Turning a stepper's motion into deck travel is this gear's job: 62.8 mm a turn, up to 200 mm/s, with 40 N at the teeth. Heights are from the motor's face. The shaft is 5 mm in diameter and 24 mm long, with a flat 2 mm from its axis starting at 6 mm. The deck's rack, module 1 with a 20° pressure angle, spans 18 to 26 mm, its pitch line 10 mm from the axis, and a ceiling lies at 26 mm. The gear must pass upward through a 26 mm hole, and come off the shaft with a key. We make 300 machines a year, with one each.

A travel of 62.8 mm a turn at module 1 fixes 20 teeth and a 22 mm tip diameter, which passes the 26 mm hole with 2 mm all round. C45 suits it: hub and bore are turned in one holding, and the teeth are hobbed on that bore so that they run true.

The toothed part is 9 mm long and overlaps the rack by 7.5 mm when its top stands 0.5 mm under the ceiling. With 40 N at the tip of one tooth, the 1.6 mm thick root sees about 28 MPa. Teeth are 0.02 mm thin for backlash.

Below them is a hub 15 mm in diameter and 8 mm long. Its wall is 5 mm, so an M3 × 5 set screw on the shaft's flat stays inside the hub. Both mouths of the bore have a 0.3 mm lead-in.

The model, in CadQuery:

```python
"""Pinion. Z = 0 is the hub's lower end, 8.5 mm above the motor's face; the teeth are at the top."""

import math
import cadquery as cq

MODULE, PINION_TEETH, PRESSURE_ANGLE, BACKLASH = 1, 20, 20, 0.02
PINION_R = MODULE * PINION_TEETH / 2
HUB_D = 15
HUB_H = 8
PINION_FACE = 9
MOTOR_SHAFT_D = 5


def seat(d, height, lead=0.5):
    """A through bore with a lead-in at both mouths."""
    profile = [(0, 0), (d / 2 + lead, 0), (d / 2, lead), (d / 2, height - lead), (d / 2 + lead, height), (0, height)]
    return cq.Workplane("XZ").polyline(profile).close().revolve(360, (0, 0), (0, 1))


angle = math.radians(PRESSURE_ANGLE)
base, root, tip = PINION_R * math.cos(angle), PINION_R - 1.25 * MODULE, PINION_R + MODULE


def polar(r, a):
    return r * math.cos(a), r * math.sin(a)


def flank(r, side, turn=0):
    roll = math.acos(min(base / r, 1))
    half = (math.pi * MODULE / 2 - BACKLASH) / (2 * PINION_R) + math.tan(angle) - angle - math.tan(roll) + roll
    return polar(r, turn + side * half)


radii = [base, (base + PINION_R) / 2, PINION_R, (PINION_R + tip) / 2, tip]
pitch = 2 * math.pi / PINION_TEETH

teeth = cq.Workplane("XY", origin=(0, 0, HUB_H)).moveTo(*flank(root, -1))
for i in range(PINION_TEETH):
    turn = i * pitch
    teeth = (
        teeth.lineTo(*flank(base, -1, turn))
        .spline([flank(r, -1, turn) for r in radii[1:]], includeCurrent=True)
        .threePointArc(polar(tip, turn), flank(tip, 1, turn))
        .spline([flank(r, 1, turn) for r in radii[-2::-1]], includeCurrent=True)
        .lineTo(*flank(root, 1, turn))
        .threePointArc(polar(root, turn + pitch / 2), flank(root, -1, turn + pitch))
    )
teeth = teeth.close().extrude(PINION_FACE)

# M3 set screw on the shaft's flat
set_screw = cq.Workplane("YZ", origin=(0, 0, HUB_H / 2)).circle(3 / 2).extrude(HUB_D)

result = (
    cq.Workplane("XY")
    .circle(HUB_D / 2)
    .extrude(HUB_H)
    .union(teeth)
    .cut(seat(MOTOR_SHAFT_D, HUB_H + PINION_FACE, 0.3))
    .cut(set_screw)
)
```
